Two people carry a 556 mm long robot to the wall; they need something to hold on either side, and a place for a strap.
- Datum: centre of four studs, at the level of their metal seats. Studs at x ±178, y ±61, with a 12 mm shoulder 22 mm long under an 18 mm head. Seats are 18 mm or wider.
- The cover lies 32 mm below the seats at the sides. Three air outlets, 101 mm wide, lie along the middle and must stay open.
- In front, a hinge block stands at x 189.5 for y within ±31.
- Load: 210 N upward at the middle of either side.
- Strap: eye up to 19 mm wide on a 6 mm pin, at the rear middle. Nothing may rise above 55 mm, where the studs end.
- Outdoors, −20 to 50 °C, gripped with gloves. The studs stand on an aluminium base. 60 a year.

A closed loop gives each carrier a long side to hold and leaves the air outlets open. Its sides run at y ±86, outside the studs. Level sides would have 32 mm below. That is too little for gloves: a gloved hand needs about 50 mm under a bar. So the sides arch up by 18 mm between the studs, and are level over 180 mm in the middle; their tops lie 40 mm above the seats, under the limit of 55 mm.

The section is 22 mm, the length of the studs' shoulders, and its edges are rounded to 9.5 mm. Taken as simply supported over 356 mm, 210 N gives 18.7 N m, and 18,700 / 1,045 = 18 MPa. Sintered PA12 breaks at about 45 MPa, so it serves, and at 60 a year it saves a mould for a loop 378 mm long.

Holes of 13 mm clear the shoulders, which seat on metal, so creep in the nylon can't loosen the studs. Lengthwise four round holes would be too tight: sintering holds about 0.3 %, or 1.1 mm over the 356 mm between front and rear studs, and such holes allow 1 mm. Cold adds as much: nylon shrinks about 0.08 mm per metre and kelvin more than the aluminium base, so from 20 to −20 °C 0.356 x 0.08 x 40 = 1.1 mm. So the rear two are slots, 13 mm wide and 16 mm long in x. With the front holes they allow 0.5 + 2 = 2.5 mm for these 2.2 mm, and nothing needs milling after sintering. The 18 mm heads hold the slots by their long sides, 2.5 mm on each. Beside a slot 3 mm of wall is left at either end; half the load, 25 mm out from the stud, bends it with 105 x 25 / 270 = 10 MPa. Across, over 122 mm, sintering and cold take 0.37 + 0.39 = 0.76 mm, within the 1 mm of the holes. The front bar is squared off beside the hinge block. At the rear a fork with a 20 mm gap and a 6.5 mm cross hole takes the strap; it ends 50.6 mm above the seats.

The part in CadQuery (millimetres):

```python
"""Handle. About the middle of the loop, 11 mm above the seats."""

import math

import cadquery as cq

POST_X = 178
POST_Y = 61
POST_D = 18
HANDLE_Y = 86
HANDLE_D = 22
HANDLE_BEND = 26
ARCH_H = 18  # the sides' rise, for a gloved hand
ARCH_LEVEL = 90  # the arch is level up to here, and ends at ARCH_X
ARCH_X = 150
STUB_SHOULDER = 12
HANDLE_HOLE = STUB_SHOULDER + 1
HANDLE_SLOT = 16  # at the rear, for sintering error and cold
BRIDGE_HALF = 31


def arch():
    """One side, about its own line: level in the middle, with two equal bends down to each end."""
    run = ARCH_X - ARCH_LEVEL
    bend = (run ** 2 + ARCH_H ** 2) / (4 * ARCH_H)
    turn = 2 * math.degrees(math.atan2(ARCH_H, run))
    profile = cq.Sketch().rect(HANDLE_D, HANDLE_D).vertices().fillet(HANDLE_D / 2 - 1.5)
    level = (
        cq.Workplane("YZ", origin=(-ARCH_LEVEL, 0, ARCH_H))
        .placeSketch(profile)
        .extrude(2 * ARCH_LEVEL)
    )
    upper = (
        cq.Workplane("YZ", origin=(ARCH_LEVEL, 0, ARCH_H))
        .placeSketch(profile)
        .revolve(turn, (0, -bend), (1, -bend))
    )
    lower = (
        cq.Workplane("YZ", origin=(ARCH_X, 0, 0))
        .placeSketch(profile)
        .revolve(turn, (0, bend), (1, bend))
    )
    end = upper.union(lower)
    return level.union(end).union(end.rotate((0, 0, 0), (0, 0, 1), 180))


r = HANDLE_D / 2
opening = (
    cq.Workplane("XY")
    .box(2 * (POST_X - r), 2 * (HANDLE_Y - r), HANDLE_D)
    .edges("|Z")
    .fillet(HANDLE_BEND - r)
)
handle = (
    cq.Workplane("XY")
    .box(2 * (POST_X + r), 2 * (HANDLE_Y + r), HANDLE_D)
    .edges("|Z")
    .fillet(HANDLE_BEND + r)
    .cut(opening)
    .faces("|Z")
    .edges()
    .fillet(r - 1.5)
)

side = arch()
for s in (1, -1):  # an arch takes the place of each level side
    level_side = cq.Workplane("XY", origin=(0, s * HANDLE_Y, 0)).box(2 * ARCH_X, 2 * HANDLE_D, 2 * HANDLE_D)
    handle = handle.cut(level_side).union(side.translate((0, s * HANDLE_Y, 0)))

# squared off, 0.5 mm short of the hinge block
bridge = cq.Workplane("XY", origin=(POST_X, 0, 0)).box(r, 2 * BRIDGE_HALF, HANDLE_D, centered=(False, True, True))
posts = (
    cq.Workplane("XY")
    .rarray(2 * POST_X, 2 * POST_Y, 2, 2)
    .circle(POST_D / 2 + 0.5)
    .extrude(r, both=True)
)
handle = handle.union(bridge).union(posts)

# fork for a carrying strap
fork = (
    cq.Workplane("XY", origin=(-POST_X, 0, 0))
    .box(HANDLE_D - 1, 36, 3.6 * r, centered=(True, True, False))
    .edges("|Y")
    .fillet(r - 1.5)
)
gap = cq.Workplane("XY", origin=(-POST_X, 0, 1.6 * r)).box(HANDLE_D, 20, 2.4 * r, centered=(True, True, False))
pin = cq.Workplane("XZ", origin=(-POST_X, 0, 2.6 * r)).circle(6.5 / 2).extrude(18, both=True)
handle = handle.union(fork).cut(gap).cut(pin)

holes = (
    cq.Workplane("XY")
    .pushPoints([(POST_X, s * POST_Y) for s in (1, -1)])
    .circle(HANDLE_HOLE / 2)
    .extrude(r, both=True)
)
# the rear studs' slots
slots = (
    cq.Workplane("XY")
    .pushPoints([(-POST_X, s * POST_Y) for s in (1, -1)])
    .slot2D(HANDLE_SLOT, HANDLE_HOLE)
    .extrude(r, both=True)
)

result = handle.cut(holes).cut(slots)
```
